- Keeps fingers away from a moving crosshead and lift screw on a tug's hook unit.
- It closes the right side and the right half of the rear; a separate guard closes the left and meets it on the middle line.
- Datum: floor for z, u sideways (right is negative), v rearward from the swing axis.
- A column stands in front, its rear face at v 122.
- At the top, a block with its rear face at v 228 and its side at u −22.8 offers M4 threads at u −15, z 375 and 397. A lid lies above z 407, its edges at u −25 and v 230.
- The crosshead travels between z 236 and 360 and reaches u −21 and v 224.
- A gearbox below ends at z 223, but reaches back to v 244.
- No load beyond a touching hand. 60 a year.

Only 2.2 mm lies between the block's side and the lid's edge, so the guard is 2 mm sheet: it fits flush under the lid and needs no frame. One bend turns the corner from side to rear, with a 2 mm inside radius.

The side runs from 0.5 mm behind the column to the corner. Its inner face passes the crosshead with 2 mm to spare, and the rear one with 4 mm. The rear half stops 0.25 mm short of the middle line, so two guards meet with a gap that no finger enters.

It starts at z 226, 3 mm above the gearbox, which would otherwise cut through the rear. It ends 0.3 mm under the lid, so the lid seats on the block and not on the sheet.

Two screws hold it at the top rear, through 4.5 mm holes. 5052 bends without cracking and resists corrosion, so it needs no paint that could rub off.

The model, in CadQuery:

```python
"""Right guard."""

import cadquery as cq

COLUMN_V = 107
COLUMN_D = 30
COLUMN_REAR = COLUMN_V + COLUMN_D / 2
LIFT_HALF, LIFT_REAR, LIFT_TOP, GUARD_T, GUARD_LOW, LID_T = 25, 230, 410, 2, 226, 3
GUARD_SCREWS = [(u, z) for u in (-15, 15) for z in (375, 397)]
HEAD_TOP = LIFT_TOP - LID_T
CLEAR = {3: 3.4, 4: 4.5, 5: 5.5, 6: 6.6, 8: 9, 10: 11}


def make_right_guard():
    """The two guards meet behind the lift screw."""
    u, v = -LIFT_HALF, LIFT_REAR
    end = COLUMN_REAR + 0.5
    r = 2 * GUARD_T
    guard = (
        cq.Workplane("XY", origin=(0, 0, GUARD_LOW))
        .moveTo(-0.25, v)
        .lineTo(u + r, v)
        .tangentArcPoint((u, v - r), relative=False)
        .lineTo(u, end)
        .lineTo(u + GUARD_T, end)
        .lineTo(u + GUARD_T, v - r)
        .tangentArcPoint((u + r, v - GUARD_T), relative=False)
        .lineTo(-0.25, v - GUARD_T)
        .close()
        .extrude(HEAD_TOP - GUARD_LOW - 0.3)
    )
    holes = (
        cq.Workplane("XZ", origin=(0, LIFT_REAR, 0))
        .pushPoints(GUARD_SCREWS[:2])
        .circle(CLEAR[4] / 2)
        .extrude(GUARD_T)
    )
    return guard.cut(holes)


result = make_right_guard()
```
